The single drive wheel of a 913 kg laden factory carrier needs a tread that grips painted floor and leaves the axle at a set height.

Datum: the axle and the wheel's middle plane.
- Hub rim: steel, 160 mm in diameter, 74 mm wide.
- Axle 99 mm over the floor.
- A fork wall stands 45 mm to one side of the middle plane; a cable guard lies 106 mm above the axle.
- Load 4.0 kN rolling, up to 5.6 kN in a brake stop.
- Drive torque up to 180 N m; speed about 0.9 m/s.
- The wheel is also turned on the spot under load.
- 60 wanted a year.

Turning on the spot scrubs the tread under 4 kN, so wear decides the material: polyurethane of 92 Shore A, which also carries the load without much squash.

The axle height sets 198 mm outside, and the rim 160 mm inside, so the tread is 19 mm thick. It clears the guard by 7 mm. At 70 mm wide it leaves 2 mm of bare rim at each side, where the mould closes on the hub. The outer edges have a 5 mm radius, so that they don't tear when the wheel scrubs.

The tyre is pressed and cured on the blasted, primed rim. At 180 N m the bond carries 2,250 N over π × 160 × 70 mm², or 0.06 MPa, so it needs no keys or grooves. The mould parts round the tread's middle.

The model, in CadQuery:

```python
"""Drive tyre."""

import cadquery as cq

DRIVE_D = 198
DRIVE_W = 70
DRIVE_HUB_D = 160


def tyre(d, width, hub):
    return (
        cq.Workplane("XY")
        .workplane(offset=-width / 2)
        .circle(d / 2)
        .extrude(width)
        .edges("%CIRCLE")
        .fillet(5)
        .cut(cq.Workplane("XY").circle(hub / 2).extrude(width / 2, both=True))
    )


result = tyre(DRIVE_D, DRIVE_W, DRIVE_HUB_D)
```
